A toy quadcopter's belly camera has a case in two halves, and this is the upper one. The datum is the seam between them, in the middle of the aircraft; forward is positive.

- It hangs from two 5.2 mm bosses, at −6 and +5, whose faces are 11.4 above the seam. Their 1.4 mm screws reach 3 mm further down.
- Ribs on the door above leave 15 mm of height.
- The camera's board, 15.5 × 19 mm, centred at −4, has its upper face at the seam. Two 1.4 mm screws come up through it at −2, 5.5 to each side, reaching 3.5 mm in.
- A lens barrel, 12.6 mm across, tilts on 3 mm trunnions at +14.5, from level downward. Its shoulders end 6.9 mm from the middle, its trunnions 9.3. O-rings, 3 × 1 mm, hold the tilt by friction.
- The board gives off 0.9 W.
- 100,000 a year.

This half carries the whole camera, so every screw ends in it. Moulded ABS with a 1.1 mm wall makes a ball 26 mm wide round the barrel and a narrower tail round the board.

The door's bosses sink into two round seats, which locate the case sideways; pilot holes 3.8 mm deep lie below. Two further bosses reach down to the seam and press on the board, so the screws that close the case also clamp it.

Two cheeks bear the trunnions in half bores of 3.2 mm. Beside them, each O-ring has a seat of 4.6 mm, which leaves 0.8 mm for its 1 mm section. That squeeze holds the tilt. An arch of 6.6 mm radius in front lets the barrel rise to level.

Five slots, 2 mm wide, fan round the tail and let out the board's heat.

The part in build123d (millimetres):

```python
"""Camera top."""

import math
from build123d import *

DRAFT = 1
PILOT_D, CLEAR_D, WELL_D = 1.1, 1.6, 3
BOSS_D, SOCKET_BOSS_D = 3.2, 4.9
SHELL_SCREW_L = 6
FIT = 0.1
CAMERA_Z, CAMERA_Y, CAMERA_R, CAMERA_UP, CAMERA_DOWN, CAMERA_WALL = 38, 10, 13, 13, 9, 1.1
TAIL_Y, TAIL_R, TAIL_UP, TAIL_DOWN = -8, 9.8, 12.5, 7
GILL_COUNT, GILL_R, GILL_W, GILL_Z = 5, 5.4, 2, 2.5
MOUNT_Y, MOUNT_Z, MOUNT_D = (-6, 5), 49.4, 5.2
CASE_SCREW = (5.5, -2)
MODULE_SIZE = (15.5, 19, 1)
LEAD_HOLE = (-4.5, 5)
LEAD_HOLE_D = 2.6
PIVOT_Y = 14.5
BARREL_R = 6.3
BARREL_FRONT = 10
BARREL_GAP = 0.3
TRUNNION_D = 3
TRUNNION_X = 9.3
CHEEK_X = 7
CHEEK_W = 6.8
RING_SEAT_D = 4.6
RING_SEAT_L = 1.1
SIDES = (1, -1)


def tan(degrees):
    return math.tan(math.radians(degrees))


def post(x, y, z0, z1, d, draft=DRAFT):
    """A round post or hole of diameter d at z0, which widens toward z1 by its draft."""
    plane = Plane((x, y, z0), z_dir=(0, 0, z1 - z0))
    high = abs(z1 - z0)
    return Solid.make_cone(d / 2, d / 2 + high * tan(draft), high, plane) if draft else Solid.make_cylinder(d / 2, high, plane)


def block(xs, ys, zs):
    return Solid.make_box(*(abs(b - a) for a, b in (xs, ys, zs)), Plane((min(xs), min(ys), min(zs))))


def rib(xs, ys, z0, z1, draft=DRAFT / 2):
    """A rectangle at z0 that widens toward z1 by its draft."""
    grow = 2 * abs(z1 - z0) * tan(draft)
    ends = [Wire.make_rect(abs(xs[1] - xs[0]) + g, abs(ys[1] - ys[0]) + g, Plane((sum(xs) / 2, sum(ys) / 2, z))) for z, g in ((z0, 0), (z1, grow))]
    return Solid.make_loft(ends, ruled=True)


def slot(x, y, angle, length, width, z0, z1, draft=0):
    """A round-ended bar whose first end is centred on x, y at z0, and which widens toward z1 by its draft."""
    with BuildPart() as bar:
        with BuildSketch(Plane((x, y, z0)).rotated((0, 0, angle))):
            with Locations(((length - width) / 2, 0)):
                SlotOverall(length, width)
        if draft:
            grow = 2 * abs(z1 - z0) * tan(draft)
            with BuildSketch(Plane((x, y, z1)).rotated((0, 0, angle))):
                with Locations(((length - width) / 2, 0)):
                    SlotOverall(length + grow, width + grow)
            loft(ruled=True)
        else:
            extrude(amount=z1 - z0)
    return bar.solid()


def quarter_ellipse(wide, high):
    with BuildSketch(mode=Mode.PRIVATE) as quarter:
        with BuildLine():
            Bezier((wide, 0), (wide, high), (0, high), weights=(1, math.sqrt(0.5), 1))
            Polyline((0, high), (0, 0), (wide, 0))
        make_face()
    return quarter.sketch


def camera_dome(side, inset):
    """Half of the ball, and of the narrower tail that holds the board."""
    tail = quarter_ellipse(TAIL_R - inset, side * ((TAIL_UP if side > 0 else TAIL_DOWN) - inset))
    ball = quarter_ellipse(CAMERA_R - inset, side * ((CAMERA_UP if side > 0 else CAMERA_DOWN) - inset))
    with BuildPart() as dome:
        with BuildSketch(Plane.XZ.offset(-TAIL_Y)):
            add(tail)
        revolve(axis=Axis((0, TAIL_Y, 0), (0, 0, -1)), revolution_arc=180)
        extrude(dome.faces().sort_by(Axis.Y)[-1], amount=CAMERA_Y - TAIL_Y, dir=(0, 1, 0))
        with BuildSketch(Plane.YZ.shift_origin((0, CAMERA_Y, 0))):
            add(ball)
        revolve(axis=Axis((0, CAMERA_Y, 0), (0, 0, 1)))
    return dome.part


def trunnion(d, reach):
    return Solid.make_cylinder(d / 2, 2 * reach, Plane((-reach, 0, 0), z_dir=(1, 0, 0)))


def camera_skin(side):
    with BuildPart() as skin:
        add(camera_dome(side, 0))
        add(camera_openings(side), mode=Mode.SUBTRACT)
    return skin.part


def camera_gills(side):
    """A fan of slots round the tail lets air pass over both faces of the board"""
    gill = slot(GILL_R, 0, 0, TAIL_R, GILL_W, side * GILL_Z, side * (CAMERA_UP + 1), DRAFT / 2)
    return [Pos(0, TAIL_Y) * place * gill for place in PolarLocations(0, GILL_COUNT, 180 + 90 / GILL_COUNT, 180)]


def camera_openings(side):
    """Gills in both halves. Above: seats and pilot holes for the door's bosses. Below: screw wells, the lead's hole and the slot in which the barrel tilts."""
    if side > 0:
        seat = MOUNT_Z - CAMERA_Z
        return camera_gills(side) + [post(0, y, seat, CAMERA_UP + 1, MOUNT_D + 2 * FIT) + post(0, y, seat - 3.8, seat, PILOT_D, 0) for y in MOUNT_Y]
    floor = -MODULE_SIZE[2] - 1.5
    cuts = [post(x, CASE_SCREW[1], floor, -CAMERA_DOWN, WELL_D, DRAFT / 2) + post(x, CASE_SCREW[1], floor, -MODULE_SIZE[2], CLEAR_D, 0) for x in (CASE_SCREW[0], -CASE_SCREW[0])]
    with BuildPart() as tilt_slot:
        with BuildSketch(Plane.XY.offset(-CAMERA_DOWN - 1)):
            with Locations((0, PIVOT_Y + BARREL_FRONT - 2.2)):
                RectangleRounded(2 * CHEEK_X - 0.4, 2 * BARREL_FRONT, 3)
        extrude(amount=CAMERA_DOWN + 1, taper=DRAFT / 2)
    return [*camera_gills(side), *cuts, tilt_slot.solid(), post(*LEAD_HOLE, -CAMERA_DOWN - 1, -5, LEAD_HOLE_D, 0)]


def camera_ways(side):
    """The seats of the trunnions and their friction rings, and the arch that lets the barrel rise to level."""
    ways = [Pos(0, PIVOT_Y) * (trunnion(TRUNNION_D + 2 * FIT, TRUNNION_X + FIT) + trunnion(RING_SEAT_D, CHEEK_X + RING_SEAT_L))]
    if side > 0:
        ways.append(Solid.make_cylinder(BARREL_R + BARREL_GAP, BARREL_FRONT, Plane((0, PIVOT_Y, 0), z_dir=(0, 1, 0))))
    return [way & block((-20, 20), (-20, 30), (0, side * 20)) for way in ways]


def camera_room(side):
    """The hollow of one half, with its screw bosses and the cheeks that bear the barrel"""
    far = side * (CAMERA_UP + 1)
    inside = [rib((way * CHEEK_X, way * (TRUNNION_X - 0.2)), (PIVOT_Y - CHEEK_W / 2, PIVOT_Y + CHEEK_W / 2), 0, far) for way in SIDES]
    screws = [(way * CASE_SCREW[0], CASE_SCREW[1]) for way in SIDES]
    with BuildPart() as room:
        add(camera_dome(side, CAMERA_WALL))
        if side > 0:
            inside += [post(x, y, 0, far, BOSS_D) for x, y in screws]
            inside += [post(0, y, MOUNT_Z - CAMERA_Z - 4.6, far, BOSS_D) + post(0, y, MOUNT_Z - CAMERA_Z - CAMERA_WALL, far, MOUNT_D + 2 * CAMERA_WALL) for y in MOUNT_Y]
        else:
            inside += [post(x, y, -MODULE_SIZE[2], far, SOCKET_BOSS_D, DRAFT / 2) for x, y in screws]
        add(inside, mode=Mode.SUBTRACT)
        add(camera_ways(side))
        if side > 0:
            add([post(x, y, 0, SHELL_SCREW_L - 1.8, PILOT_D, 0) for x, y in screws])
    return room.part


side = 1

with BuildPart() as case:
    add(camera_skin(side))
    add(camera_room(side), mode=Mode.SUBTRACT)

result = case.part
```
